An operator locks each folding arm of a drone with one hand, and this is the lever for it. It must pull the joint shut with 2 kN, stay shut by itself and need no more than 100 N at the hand.

Datum: the axis of a 16 mm cross pin, 32 mm long, on which the lever turns; x outward along the arm, y toward the arm tube. An 8 mm bolt runs through the pin's middle, with a 16 mm spring stack and nut on its outer side. The bolt swings on an eye at x = -39.27, and carries the open lever out toward -y. The springs give 2 kN after 0.75 mm of travel. The lever pushes against a steel plate that faces it at x = -16.97, on both sides of the bolt, out to z = ±16. The lip at the plate's edge, out to y = -8, is 0.8 mm high and must be cleared when the open lever swings out.

The tube's surface is at y = 20. A switch at x = 45 senses a 5 x 3 mm magnet. A catch hooks over the lever at x = 60, y = -4, from z = 9.3. Swing: 90 degrees. 80,000 a year, outdoors.

Two cams on a forked lever give the pull. Each is a 14 mm radius whose centre lies 3 mm off the pin, and shut it stands 11 degrees past dead centre, so the springs hold the lever down. Opened, fully round cams would back off by 2.4 mm. In a straight line that covers the springs' 0.75 and the lip's 0.8, but not on the bolt's arc: with the springs slack, round cams would reach to 24.1 mm from the eye, and the lip's edge stands 24.4 mm from it. They would catch on the lip by up to 0.4 mm. So both cams have a flat at y = -13.5, where the full round would reach -14.6. With it they back off by 3.4 mm, stay 25.0 mm from the eye and pass the lip with 0.6 mm to spare. The springs are slack after 54 degrees of swing, and the flat faces the plate only from 67, so it never carries the pull.

With friction of 0.15 at cams and pin, the hardest point is about 2.0 kN × 4.4 mm = 8.8 N m, or 88 N at 100 mm. So the lever is 116 mm long.

It is die cast in A380, because fork, cams and lever come out in one piece. Only the pin's bore is reamed and the magnet's seat drilled. The slot between the cams is 17 mm wide, for the spring stack and nut, and its inner end stops the lever on the bolt when open.

The lever is 18 mm wide and 6.5 thick where the catch hooks on. A nose at x = 86 rests on the tube when shut, so the cams can't turn further. Two pockets core out the thick part.

The part in build123d (millimetres):

```python
"""Latch handle. A forked lever whose two cams bear on the steel plate; shut, its nose rests on the tube."""

import math
from build123d import *

SIDES = (1, -1)  # left, right
DRAFT = 1
CUT = Mode.SUBTRACT
TUBE_D = 50
LATCH_Y = -45
CAM_IN = 8.2
CAM_OUT = 16
WEAR_X = 15.3
WEAR_T = 1
CAM_R, CAM_THROW, CAM_PAST = 14, 3, 11  # the cam shuts 11 degrees past its dead centre
CAM_FLAT = 13.5  # from the pin's axis to the flat that takes the open cams past the plate's lip
TRUNNION_D = 16
CAM_OFF = (-CAM_THROW * math.cos(math.radians(CAM_PAST)), -CAM_THROW * math.sin(math.radians(CAM_PAST)))
CAM_X = WEAR_X + WEAR_T + 0.02 + CAM_R - CAM_OFF[0]
HANDLE_L, HANDLE_T, HANDLE_HALF, HANDLE_NOSE = 116, 6.5, 9, 86
SWITCH_X = 78


def tan(a):
    return math.tan(math.radians(a))


def rect(x0, x1, y0, y1):
    return [(x0, y0), (x1, y0), (x1, y1), (x0, y1)]


def outline(points, r=0, inset=0, z=0, plane=Plane.XY):
    """A sketch through points (x, y) or (x, y, radius), with rounded corners, drawn in by inset."""
    if sum(a[0] * b[1] - a[1] * b[0] for a, b in zip(points, points[1:] + points[:1])) < 0:
        points = points[::-1]
    spots, corners, edges = [Vector(p[0], p[1], z) for p in points], [], []
    for k, b in enumerate(spots):
        u, v = (b - spots[k - 1]).normalized(), (spots[(k + 1) % len(spots)] - b).normalized()
        turn, radius = math.atan2(u.cross(v).Z, u.dot(v)), points[k][2] if len(points[k]) > 2 else r
        b += Vector(-u.Y - v.Y, u.X + v.X) * (inset / (1 + u.dot(v)))
        radius = radius and max(radius - inset * math.copysign(1, turn), 0.2)
        reach = radius * math.tan(abs(turn) / 2)
        corners.append((b - u * reach, b + (v - u).normalized() * radius * (1 / math.cos(turn / 2) - 1), b + v * reach))
    for (a, mid, b), following in zip(corners, corners[1:] + corners[:1]):
        if (b - a).length > 1e-6:
            edges.append(Edge.make_three_point_arc(a, mid, b))
        if (following[0] - b).length > 1e-6:
            edges.append(Edge.make_line(b, following[0]))
    return plane * Face(Wire(edges))


def levels(z0, z1):
    return sorted((z0, *z1)) if isinstance(z1, tuple) else sorted((z0, z1))


def drafted(points, z0, z1, r=0, draft=DRAFT, plane=Plane.XY):
    """An outline that is full size at z0 and draws in toward z1; a pair for z1 goes both ways."""
    return Solid.make_loft([outline(points, r, abs(z - z0) * tan(draft), z, plane).outer_wire() for z in levels(z0, z1)], ruled=True)


def revolved(points, r=0, plane=Plane.XY):
    """A profile of (radius, z) about the plane's axis."""
    return Solid.revolve(outline(points, r, plane=Plane.XZ), 360, Axis.Z).moved(plane.location)


def cones(d, spots, z0, z1, draft=DRAFT, plane=Plane.XY):
    """Drafted rounds, d across at z0."""
    heights = levels(z0, z1)
    shape = revolved([(0, heights[0]), *((d / 2 - abs(z - z0) * tan(draft), z) for z in heights), (0, heights[-1])])
    return [shape.moved(plane.location * Pos(x, y)) for x, y in spots]


def pad(points, z0, z1, r=0, draft=DRAFT, plane=Plane.XY, mode=Mode.ADD):
    add(drafted(points, z0, z1, r, draft, plane), mode=mode)


def boss(d, spots, z0, z1, draft=DRAFT, plane=Plane.XY, mode=Mode.ADD):
    """Round bosses or cored holes."""
    add(cones(d, spots, z0, z1, draft, plane), mode=mode)


def hole(at, along, d, depth, **more):
    """A drilled hole; more: tap and tap_depth, ream, angle."""
    return dict(at=tuple(Vector(at)), along=tuple(Vector(along).normalized()), d=d, depth=depth, **more)


def drill(holes):
    tools = []
    for h in holes:
        r, end = h.get("ream", h["d"]) / 2, h["depth"]
        mouth = [(h["tap"] / 2, -0.5), (h["tap"] / 2, h["tap_depth"]), (r, h["tap_depth"])] if "tap" in h else [(r, -0.5)]
        profile = [(0, -0.5), *mouth, (r, end), (0, end + r * tan(90 - h.get("angle", 118) / 2))]
        tools.append(Solid.revolve(outline(profile, plane=Plane.XZ), 360, Axis.Z).moved(Plane(h["at"], z_dir=h["along"]).location))
    add(tools, mode=CUT)


MAGNET_SEAT = (SWITCH_X - CAM_X, CAM_OFF[1] + HANDLE_T / 2, 0)
HANDLE_HOLES = [hole((0, 0, CAM_OUT + 1), (0, 0, -1), TRUNNION_D - 0.25, 2 * CAM_OUT + 4, ream=TRUNNION_D + 0.03), hole(MAGNET_SEAT, (0, -1, 0), 5.1, 3, angle=180)]


def handle_slot():
    """Room for the swing bolt, its springs and its nut; open, the handle stops on the bolt's shank."""
    return [drafted(rect(-20, x, -CAM_IN - 0.3, CAM_IN + 0.3), -16, y, 0, 0.7, Plane.XZ) for x, y in ((4.4, 18), (27.5, 8.3))]


cast = False

(x, y), gap = CAM_OFF, -LATCH_Y - TUBE_D / 2
edge = [(-20, CAM_OUT), (34, CAM_OUT), (52, HANDLE_HALF), (80, HANDLE_HALF), (HANDLE_L, 5, 4)]
plan = [*((p[0], -p[1], *p[2:]) for p in edge), *edge[::-1]]
side = [(x, y - 13), (29, y - 12.2), (44, y - HANDLE_T / 2), (HANDLE_L + 1, y - HANDLE_T / 2), (HANDLE_L + 1, y + HANDLE_T / 2), (36, y + HANDLE_T / 2), (x, y + 13)]
with BuildPart() as handle:
    boss(2 * CAM_R, [CAM_OFF], -CAM_OUT - 1, CAM_OUT + 1, 0)
    pad(side, -CAM_OUT - 1, CAM_OUT + 1, 0, 0)
    pad(plan, -y, (-16, CAM_FLAT), 0, 1, Plane.XZ, Mode.INTERSECT)  # it ends at the cams' flat
    boss(7, [(HANDLE_NOSE, 0)], 0, -gap, 2, Plane.XZ)
    add(handle_slot(), mode=CUT)
    for s in SIDES:
        pad(rect(30.5, 41, s * 1.5, s * 10), 14, 2.5, 1.5, 2, Plane.XZ, CUT)  # cored between ribs
    if not cast:
        drill(HANDLE_HOLES)

result = handle.part
```
